- Frame of a robot's foot, between the turning sole below and the ankle above.
- Datum: the yaw servo's mounting face, under the ankle; y back, z up.
- Yaw servo stands on it, output down at y = −24.5, tail forward. Gear boss 12 mm; M2 case screws at x = ±6.5, y = −18. A 40 mm bearing disc lies underneath, on the same axis.
- A hood over the servo, outer faces at x = ±12.4, has M2 threads at y = −31.5, −24.5 and −17.5, z = 4, 8.5 and 4.
- Ankle roll axis at z = 48.45. Its rear 5.55 mm bush needs a seat with its front face at y = 31.4.
- The ankle block sweeps 44.7 mm round that axis, from y = −9 to 28.
- Worst load: the robot's whole 21 N on the rear bush.
- 400 a year.

The rear bearing stands well behind the bearing disc, so the floor between them works as a cantilever. At a 12 mm lightening hole, 29 mm ahead of the bearing, it bends with 21 N × 29 mm = 609 N·mm. A flat 1.2 mm strip would see about 164 MPa there. With the sides folded up into a channel it is about 32 MPa, and about 38 at the disc's edge.

Those sides cannot be tall. At 4.55 mm above the floor their inner corners are 45.7 mm from the roll axis and clear the ankle block by 1 mm. Beside the servo, ahead of the ankle, they rise to 11.5 mm and take the hood's six screws, with 0.15 mm play on each side.

At the back the floor folds up into a lug for the bush. All of it is one piece of 5052 aluminium, laser cut and folded. It is the same from side to side, so it serves both feet.

The model, in FreeCAD:

```python
"""Foot base. A channel under the yaw servo that runs back under the ankle and rises to its roll pivot. Here z counts from the ground under the sole, 10.45 below the servo's mounting face."""

import math

import FreeCAD as App
import Part
from FreeCAD import Vector

X, Y, Z = Vector(1, 0, 0), Vector(0, 1, 0), Vector(0, 0, 1)  # to the robot's left, backward, up
T = 1.2
BEND_R = 1.2
B = BEND_R + T  # from a fold's outer corner to where the wall is flat
SOLE_T = 2.5
FOLD_HOLE, FOLD_PITCH = 1.6, 9.5  # the row of holes that marks each fold
CLEAR = 2.2
COLLAR_H = 0.8
TIP_ROOM = COLLAR_H + 0.4  # between a servo and a wall that screws come through
FOLD_PLAY = 0.25  # between a servo and each of two folded walls
CASE_PLAY = 0.4  # between a servo and the floor, bridge or servo that lies along it: its boss and screws alone place it
NEST_PLAY = 0.15  # on each side of a folded piece that goes between the walls of another; its screws draw the walls in
SERVO_L = 39
SERVO_W = 20
HALF = SERVO_W / 2  # also from the output to the near end
TAIL = SERVO_L - HALF
BOSS_HOLE = 12.2
POST_IN = 3.5
MOUNTS = [(POST_IN - HALF, k * (HALF - POST_IN)) for k in (-1, 1)]  # the two case screws beside the output, exchanged for longer ones, clamp bracket and cover to the middle shell
HORN_GAP = 2  # between the servo's plate and the cheek: the cheek's collars pass 0.6 over the case screws' heads
CHEEK_AT = T + HORN_GAP
HORN_AT = CHEEK_AT + T
HORN_T = 3
HORN_FACE = HORN_AT + HORN_T
PIVOT_HOLE = 5.5
FLANGE_T = 0.5
FLOAT = 0.45  # each way along the pivot, for the scatter of both brackets' folds and of the horn's seat
PIVOT_GAP = FLANGE_T + FLOAT
GLIDE_T, THRUST_PLAY = 2.5, 0.05
SHIM = GLIDE_T + THRUST_PLAY - HORN_GAP
ANKLE_Z = 38.5
CROSS = SERVO_W + CASE_PLAY
ANKLE_ROLL_Z = ANKLE_Z + CROSS
YAW_Y = -24.5
FAR = TAIL + FOLD_PLAY
FAR_PIVOT = FAR + T + PIVOT_GAP
FOOT_Z = SOLE_T + HORN_FACE + SHIM  # the yaw servo's mounting face
HOOD_X = HALF + TIP_ROOM
BASE_X = HOOD_X + 2 * T + NEST_PLAY
HOOD_SCREWS = [(YAW_Y - 7, FOOT_Z + 4), (YAW_Y, FOOT_Z + 8.5), (YAW_Y + 7, FOOT_Z + 4)]


def level(z):
    """Drawn in x and y; the wall rises from z."""
    return App.Placement(Vector(0, 0, z), App.Rotation())


def side(x):
    """Drawn in y and z; the wall lies to the left of x."""
    return App.Placement(Vector(x, 0, 0), App.Rotation(Y, Z, X))


def front(y):
    """Drawn in x and z; the wall lies in front of y."""
    return App.Placement(Vector(0, y, 0), App.Rotation(X, Z, -Y))


def outline(*corners):
    """A polygon of corners (u, v), or (u, v, radius)."""
    points = [Vector(*c[:2]) for c in corners]
    turns = []
    for i, corner in enumerate(corners):
        point = points[i]
        if corner[2:]:
            radius = corner[2]
            a = (points[i - 1] - point).normalize()
            b = (points[(i + 1) % len(points)] - point).normalize()
            angle = a.getAngle(b) / 2
            reach = radius / math.tan(angle)
            middle = point + (a + b).normalize() * (radius / math.sin(angle) - radius)
            turns.append([point + a * reach, middle, point + b * reach])
        else:
            turns.append([point])
    edges = []
    for i, turn in enumerate(turns):
        edges.append(Part.LineSegment(turns[i - 1][-1], turn[0]).toShape())
        if len(turn) == 3:
            edges.append(Part.Arc(*turn).toShape())
    return Part.Face(Part.Wire(edges))


def both_sides(*corners):
    """The corners of one half, and their mirror image."""
    return [*corners, *[(-u, *rest) for u, *rest in corners[::-1]]]


def holes(diameter, *places):
    return [Part.makeCylinder(diameter / 2, T, Vector(*place)) for place in places]


def servo_seat(at, tail):
    """The hole for a servo's gear boss, and those for the two case screws beside its output. tail: the angle at which its motor end lies."""
    turn = App.Rotation(Z, tail)
    return holes(BOSS_HOLE, at) + holes(CLEAR, *[Vector(*at) + turn.multVec(Vector(*m)) for m in MOUNTS])


def wall(place, face, cutouts):
    """A flat wall of thickness T, drawn in place's own x and y."""
    return face.extrude(Z * T).cut(cutouts).transformed(place.toMatrix())


def fold(start, end, one, other, pitch=FOLD_PITCH):
    """A right-angled fold with its row of holes, along the outer corner from start to end. one, other: the ways in which its two walls leave it."""
    start, end = Vector(*start), Vector(*end)
    length, along = (end - start).Length, (end - start).normalize()
    centre = start + (one + other) * B
    inner, outer = centre - one * BEND_R, centre - one * B
    section = Part.Face(Part.makePolygon([inner, outer, outer + along * length, inner + along * length, inner]))
    bend = section.revolve(centre, one.cross(other), 90)
    count = int((length - 5) // pitch) + 1
    cones = []
    for k in range(count):
        spot = centre + along * (length / 2 + (k - (count - 1) / 2) * pitch)
        cones.append(Part.makeCone(FOLD_HOLE / 2 - 0.35, FOLD_HOLE / 2 + 0.35, B + 0.6, spot, -one - other))  # folding flares each hole
    return bend.cut(cones)


half, floor, first, last = BASE_X, FOOT_Z - T, YAW_Y - 18, 28
root = floor + B

base = wall(
    level(floor),
    outline(*both_sides((half - B, first), (half - B, FAR_PIVOT - BEND_R))),
    servo_seat((0, YAW_Y), -90)  # its tail stands free: the sole slips on the floor at 0.3 N m, before the case screws do
    + holes(12, (0, 3), (0, 19)),
)
parts = []
for corner, way in ((-half, X), (half, -X)):
    parts.append(wall(
        side(min(corner, corner + way.x * T)),
        outline((first, root), (first, root + 1.5), (YAW_Y - 10, 22, 1), (YAW_Y + 9.7, 22, 1), (-11, 15, 2), (last, 15, 1), (last, root)),
        holes(CLEAR, *HOOD_SCREWS),
    ))
    parts.append(fold((corner, first, floor), (corner, last, floor), way, Z, pitch=14))
parts.append(wall(
    front(FAR_PIVOT + T),
    outline(*both_sides((9, root), (9, ANKLE_ROLL_Z - 12, 5), (5, ANKLE_ROLL_Z + 5.5, 4))),
    holes(PIVOT_HOLE, (0, ANKLE_ROLL_Z)),
))
parts.append(fold((-9, FAR_PIVOT + T, floor), (9, FAR_PIVOT + T, floor), -Y, Z))

result = base.multiFuse(parts).removeSplitter()
Part.show(result)
```
